- Separates a motor's winding from the steel of one slot.
- Datum: motor axis; x runs outward through the slot's middle, y across it.
- Slot corners: mouth at x 19.2, y ±1.1; neck at x 19.7, y ±3.0; floor at x 25.6, y ±4.6. Inner corners have a 0.5 mm radius.
- Steel stack 32 mm long. Over the last 2 mm at each end its slot is 0.85 mm wider on each side and at the floor, and has no tooth tips. A plastic plate 0.8 mm thick lies on each end with the slot shape given above, and has a stop on its outer face. Its skirt, 1.9 mm long, reaches into the wider slot and fills it out to that same shape.
- Coils of 0.45 mm enamelled wire are wound straight into the slot by a needle.
- 230 V supply, 1,800 V test; coils at about 135 °C, later potted.
- Needed: 600,000 a year.

Every tenth of a millimetre here costs copper, so the liner is a sheet 0.19 mm thick instead of a moulded part. It is PET film faced with aramid paper: the film holds the voltage, and the paper stands the heat and the needle.

The sheet is cut on a steel-rule die and folded hot over a form, so it keeps the slot's shape when it is pushed in. Inside the bends the radius is 0.35 mm.

Its length is 33.2 mm. It stands 0.6 mm out of the steel at each end, inside the plastic plates and 0.2 mm short of their stops, so no wire meets a bare steel edge. The plates' skirts lie between liner and steel over the last 2 mm of the stack, so the way from a wire round the liner's end to the steel is 0.19 + 0.6 + 2.0 = 2.8 mm. Two legs of 1.7 mm fold under the tooth tips. They cover the steel beside the mouth but stay out of the needle's way.

The part in FreeCAD (millimetres):

```python
"""Slot liner."""

import math
import FreeCAD as App
import Part
from FreeCAD import Vector

SLOTS = 12
SHEET = 0.5
SHEETS = 64
STACK_L = SHEETS * SHEET
TOOTH_W, SLOT_FLOOR, SLOT_NECK, SLOT_LIP, SLOT_GAP = 4.4, 25.6, 19.7, 19.2, 2.2
LINER_T, LINER_R, LINER_OVER, LINER_LIP = 0.19, 0.35, 0.6, 1.7  # thickness, inside radius, overhang at each end, leg under the tooth tip


def slope(degrees):
    return math.tan(math.radians(degrees))


def flank(x):
    """Half the width of a slot at the distance x from the axis."""
    return x * slope(180 / SLOTS) - TOOTH_W / 2 / math.cos(math.pi / SLOTS)


SLOT_SIDE = [(SLOT_LIP, SLOT_GAP / 2), (SLOT_NECK, flank(SLOT_NECK)), (SLOT_FLOOR, flank(SLOT_FLOOR))]


def both_sides(points):
    return [Vector(p.x, -p.y, 0) for p in points] + list(points[::-1])


def liner_path():
    """The corners of the liner's outer face, from one tooth tip round the slot to the other."""
    lip, neck, floor = (Vector(x, y, 0) for x, y in SLOT_SIDE)
    tip = neck + (lip - neck).normalize() * LINER_LIP
    return both_sides([tip, neck, floor])


def left(a, b):
    """The unit normal to the left of the way from a to b."""
    return Vector(a.y - b.y, b.x - a.x, 0).normalize()


def liner_face(points, depth):
    """The edges of the rounded path at a depth inside the outer face, and its two ends."""
    radius = LINER_R + LINER_T
    edges = []
    start = last = points[0] + left(points[0], points[1]) * depth
    for a, corner, b in zip(points, points[1:], points[2:]):
        u = (a - corner).normalize()
        v = (b - corner).normalize()
        middle = (u + v).normalize()
        centre = corner + middle * (radius / math.sin(u.getAngle(v) / 2))
        p1 = centre - left(a, corner) * (radius - depth)
        p2 = centre - middle * (radius - depth)
        p3 = centre - left(corner, b) * (radius - depth)
        edges.append(Part.LineSegment(last, p1).toShape())
        edges.append(Part.Arc(p1, p2, p3).toShape())
        last = p3
    end = points[-1] + left(points[-2], points[-1]) * depth
    edges.append(Part.LineSegment(last, end).toShape())
    return edges, start, end


path = liner_path()
outer, outer_start, outer_end = liner_face(path, 0)
inner, inner_start, inner_end = liner_face(path, LINER_T)
end_edge = Part.LineSegment(outer_end, inner_end).toShape()
start_edge = Part.LineSegment(inner_start, outer_start).toShape()
profile = Part.Face(Part.Wire(outer + [end_edge] + inner[::-1] + [start_edge]))

half_length = STACK_L / 2 + LINER_OVER
profile.translate(Vector(0, 0, -half_length))
liner = profile.extrude(Vector(0, 0, 2 * half_length))

result = liner
Part.show(result)
```
